Hang a NEMA 23 motor, shaft up, below the bearing plate of a rotary stage, and keep it on the bearing's axis. The coupling between them takes up only 0.25 mm of offset.

Measure from the motor's flange face, z = 0, on the axis, with y to the rear. The flange is 56.4 mm square and 5 mm thick, with 5 mm holes on a 47.14 mm square and a pilot 38.1 mm in diameter, 1.6 mm high. The plate's underside is at z = 19. It has 4.5 mm holes on the same square, 4.03 mm dowel holes at x = ±24.5, y = 16.5, and a boss 48 mm wide that hangs down 2 mm.

A 25 mm coupling turns between z = 3 and the plate. Its screws must be reached from the front. The motor weighs 0.72 kg, reacts 1.2 N m and gives off 14 W, part of which should leave this way. We build 600 stages a year.

A closed ring would centre the motor but hide the coupling's screws, so I make a U that opens to the front. It is milled from 6061 plate, 58 × 57 × 19 mm, and its broad flat faces lead heat into the plate above.

The window is 37.5 mm wide and the register 38.12 mm. Because the register is wider, it reaches 3.4 mm past the axis on both sides and holds the pilot in every direction. It holds most loosely toward the front, where a pilot 0.04 mm undersize could shift by 0.17 mm, still within the coupling's 0.25 mm.

The plate's screws and the motor's lie on the same square, so they share four through holes, tapped M4 from above for 9.5 mm and from below for 8.5 mm. Two dowels are pressed in from the top. Their holes are cut in one set-up with the register, which keeps the centring error small. A recess 49 mm wide and 2.5 mm deep clears the plate's boss.

CAD program (CadQuery, mm):

```python
"""Spacer."""

import cadquery as cq

EDGE = 0.5  # rounding of the window's two front corners
LEAD = 0.3  # lead-in of holes, and chamfer of the top and bottom edges
PITCH = {3: 0.5, 4: 0.7, 5: 0.8, 6: 1.0}
NEMA_SQUARE = 47.14
PILOT_D = 38.1
MOTOR_M = 4
MOTOR_SCREWS = [(i * NEMA_SQUARE / 2, j * NEMA_SQUARE / 2) for i in (-1, 1) for j in (-1, 1)]
BOSS_D, BOSS_H = 48, 2  # under the top plate, for the threads of the bearing's screws
SPACER_W, SPACER_D, SPACER_H, SPACER_R, WINDOW_W = 58, 57, 19, 1, 37.5
REGISTER_D = PILOT_D + 0.02  # wider than the window, so that it reaches round the pilot
BOSS_ROOM_D, BOSS_ROOM = BOSS_D + 1, BOSS_H + 0.5
SPACER_THREAD, MOTOR_THREAD = 9.5, 8.5  # from above and from below, in one drilled hole
DOWEL_PRESS = 3.98
DOWEL_HOLE = 8
DOWEL_X, DOWEL_Y = 24.5, 16.5
DOWELS = [(i * DOWEL_X, DOWEL_Y) for i in (-1, 1)]


def mouths(part, face, points, d, depth=None, lead=LEAD):
    """Holes with a lead-in, into the part from a face."""
    return (
        part.faces(face)
        .workplane(origin=(0, 0, 0))
        .pushPoints(points)
        .cskHole(d, d + 2 * lead, 90, depth)
    )


window = (
    cq.Workplane("XY", origin=(0, -SPACER_D / 2, 0))
    .slot2D(SPACER_D + WINDOW_W, WINDOW_W, 90)
    .extrude(SPACER_H)
)
front_corners = cq.selectors.BoxSelector(
    (-WINDOW_W / 2 - 1, -SPACER_D / 2 - 1, 0),
    (WINDOW_W / 2 + 1, -SPACER_D / 2 + 1, SPACER_H),
)
boss_room = (
    cq.Workplane("XZ")
    .polyline([
        (0, SPACER_H - BOSS_ROOM),
        (BOSS_ROOM_D / 2, SPACER_H - BOSS_ROOM),
        (BOSS_ROOM_D / 2, SPACER_H - LEAD),
        (BOSS_ROOM_D / 2 + LEAD, SPACER_H),
        (0, SPACER_H),
    ])
    .close()
    .revolve(360, (0, 0, 0), (0, 1, 0))
)

spacer = (
    cq.Workplane("XY")
    .rect(SPACER_W, SPACER_D)
    .extrude(SPACER_H)
    .edges("|Z")
    .fillet(SPACER_R)
    .cut(window)
    .edges("|Z")
    .edges(front_corners)
    .fillet(EDGE)
    .faces("<Z or >Z")
    .edges()
    .chamfer(LEAD)
)
spacer = mouths(spacer, "<Z", [(0, 0)], REGISTER_D)
spacer = spacer.cut(boss_room)
spacer = mouths(spacer, ">Z", DOWELS, DOWEL_PRESS, DOWEL_HOLE)
spacer = mouths(spacer, ">Z", MOTOR_SCREWS, MOTOR_M, SPACER_THREAD)
spacer = (
    spacer.faces(">Z")
    .workplane(origin=(0, 0, 0))
    .pushPoints(MOTOR_SCREWS)
    .hole(MOTOR_M - PITCH[MOTOR_M])
)
# The underside's y is mirrored, and the screws' square is symmetrical.
spacer = mouths(spacer, "<Z", MOTOR_SCREWS, MOTOR_M, MOTOR_THREAD)

result = spacer
```
